Robot arm joints, 320 a year, each need a housing that joins motor, reducer, brake and arm link. Distances run back from the housing's front face, which meets the bearing plate; angles start at the cable.

- Front: a 62 mm reducer and a bearing plate with a 50 mm spigot, on six M3 on a 56 mm circle from 30 degrees.
- Motor stator: 50 mm outside, bonded, its core's rear edge at 16, windings 2.8 further.
- Rear rotor bearing: 24 x 5 mm, from 19.5, with a 0.6 mm spring washer behind.
- Brake (46 mm) and circuit board: against a face at 26, on three M2.5 on 40 mm, at 60, 180 and 300 degrees. Motor leads pass at radius 18.5.
- Links: bore 62 in front of a flange at 32 to 36, or bore 60 behind it; six M3 on 68 mm from 30 degrees, a 3 mm dowel at 180, cover screws at 120 and 240, and a 5.2 mm wide cable at 0.
- Torque 40 N m. Stay within 76 mm diameter.

Rotor and stator run with a small air gap, so what matters most is that stator bore, bearing seat and outer pilot share one axis. I turn the housing from 6061 and cut those three in one chucking. Aluminium also carries the motor's heat to the link.

The barrel is 62 mm outside and 50 inside. That 6 mm wall leaves 1.5 mm on each side of the M3 threads. A 1.5 mm step at the bore's end stops the stator, with room behind it for the windings.

A cross wall 6.5 mm thick holds the rear bearing against a thin lip. It also takes the brake and board screws, and has a 4.5 mm hole for the motor leads. Behind it a 56 mm recess shelters the brake.

The flange is 75 mm across and 4 mm thick, with a pilot on both sides, so a link can hold the joint from either end. At 40 N m each of its six screws answers for 40 / (6 x 0.034) = 196 N. A notch lets the cable by.

The model, in build123d:

```python
"""Large joint housing. Its front face lies at z = -22 and its rear toward -z; z = 0 is the reducer's output face."""

from types import SimpleNamespace as Sizes
from build123d import *

CUT = Mode.SUBTRACT
PITCH = {2.5: 0.45, 3: 0.5, 4: 0.7, 5: 0.8, 6: 1, 8: 1.25, 10: 1.5}  # ISO coarse threads
CLEAR = {2.5: 2.9, 3: 3.4, 4: 4.5, 5: 5.5, 6: 6.6}  # ISO 273 medium
LEAD_IN = 0.5
PILOT_PLAY = 0.03  # comes off the spigot
PIN_GRIP = 0.03  # a pressed m6 dowel's hole is reamed so much under size
DOWEL = Sizes(d=3, length=8, sunk=4.5, tight=3 - PIN_GRIP, slip=3.02)  # sets the housing's angle on its link
LARGE = Sizes(name="Large", body=62, ring=44, cup=43, pilot=48, circle=56, out_circle=34, count=6, first=30,
              stator=50, gap=31, stack=11, rated=27, peak=37, flange=75, flange_circle=68, cover_angles=(120, 240), brake="Joint brake")
JOINT = Sizes(boss=18, spline=-13, plate=-19, housing=-22, bearings=(-25.5, -46.5), stator=-38, wall=(-41.5, -48),
              flange=-54, seat=-58, spigot=-61, board=-59, shaft=15, shoulder=18, flat=6.8, tube=10,
              posts=40, lead_r=18.5, ratio=100, seal=(12.5, 2))
DRIVER = Sizes(d=47, bore=10, thick=1.2, posts=(60, 180, 300), seat_bore=35.2, seat_gap=15, seat_end=13.4, foil=0.3, pads_y=17, relief=(14, 40.4))
CABLE_WAY = 6


def rod(d, z0, z1, mode=Mode.ADD):
    with Locations((0, 0, (z0 + z1) / 2)):
        Cylinder(d / 2, abs(z1 - z0), mode=mode)


def hole(d, z0, z1):
    rod(d, z0, z1, CUT)


def toward(z0, z1, length):
    return z0 + (length if z1 > z0 else -length)


def tapped(size, mouth, end):
    """A blind thread, drilled two pitches deeper."""
    hole(size, mouth, end)
    hole(size - PITCH[size], end, toward(end, 2 * end - mouth, 2 * PITCH[size]))


def revolved(*corners, mode=Mode.ADD):
    """A half section (r, z) about Z; a third number chamfers that corner."""
    points = []
    for k, (r, z, *size) in enumerate(corners):
        here, others = Vector(r, z), (corners[k - 1], corners[(k + 1) % len(corners)])
        points += [here + (Vector(*other[:2]) - here).normalized() * size[0] for other in others] if size else [here]
    with BuildSketch(Plane.XZ) as half:
        Polygon(*points, align=None)
    revolve(half.sketch, Axis.Z, mode=mode)


def polar(circle, angles):
    return [Rot(0, 0, angle) * Pos(circle / 2, 0) for angle in angles]


def bolts(size, circle):
    """A screw circle of the housing; the cable notch lies on +x."""
    return polar(circle, range(size.first, 360, 360 // size.count))


def cover_screws(size):
    return polar(size.flange_circle, size.cover_angles)


def dowel_spot(circle):
    """Opposite the cable notch."""
    return Pos(-circle / 2, 0)


BOARD_SCREWS = polar(JOINT.posts, DRIVER.posts)
size = LARGE

body, flange, bore, room = size.body / 2, size.flange / 2, size.stator / 2, size.body / 2 - 3
spigot, relief = body - 1 - PILOT_PLAY / 2, bore - 1.5
with BuildPart() as part:
    revolved((bore, JOINT.housing, LEAD_IN), (body - PILOT_PLAY / 2, JOINT.housing, LEAD_IN), (body - PILOT_PLAY / 2, JOINT.flange),
             (flange, JOINT.flange, 0.3), (flange, JOINT.seat, 0.3), (spigot, JOINT.seat), (spigot, JOINT.spigot, LEAD_IN),
             (room, JOINT.spigot, 0.3), (room, JOINT.wall[1]), (10.5, JOINT.wall[1]), (10.5, JOINT.bearings[1] - 0.6),
             (12, JOINT.bearings[1] - 0.6), (12, JOINT.wall[0], LEAD_IN), (relief, JOINT.wall[0]), (relief, JOINT.stator), (bore, JOINT.stator))
    with Locations(*bolts(size, size.circle)):
        tapped(3, JOINT.housing, JOINT.housing - 8.5)
    with Locations(*bolts(size, size.flange_circle)):
        hole(CLEAR[3], JOINT.flange, JOINT.seat)
    with Locations(*cover_screws(size)):
        hole(3, JOINT.flange, JOINT.seat)
    with Locations(dowel_spot(size.flange_circle)):
        hole(DOWEL.slip, JOINT.flange, JOINT.seat)
    with Locations(*BOARD_SCREWS):
        tapped(2.5, JOINT.wall[1], JOINT.wall[1] + 4.7)
    with Locations((JOINT.lead_r, 0)):  # motor leads
        hole(4.5, JOINT.wall[1], JOINT.stator)
    with BuildSketch(Plane.XY.offset(JOINT.seat)):  # cable notch
        with Locations((body + 0.5 + 10, 0)):
            SlotOverall(20, CABLE_WAY)
    extrude(amount=JOINT.flange - JOINT.seat, mode=CUT)

result = part.part
```
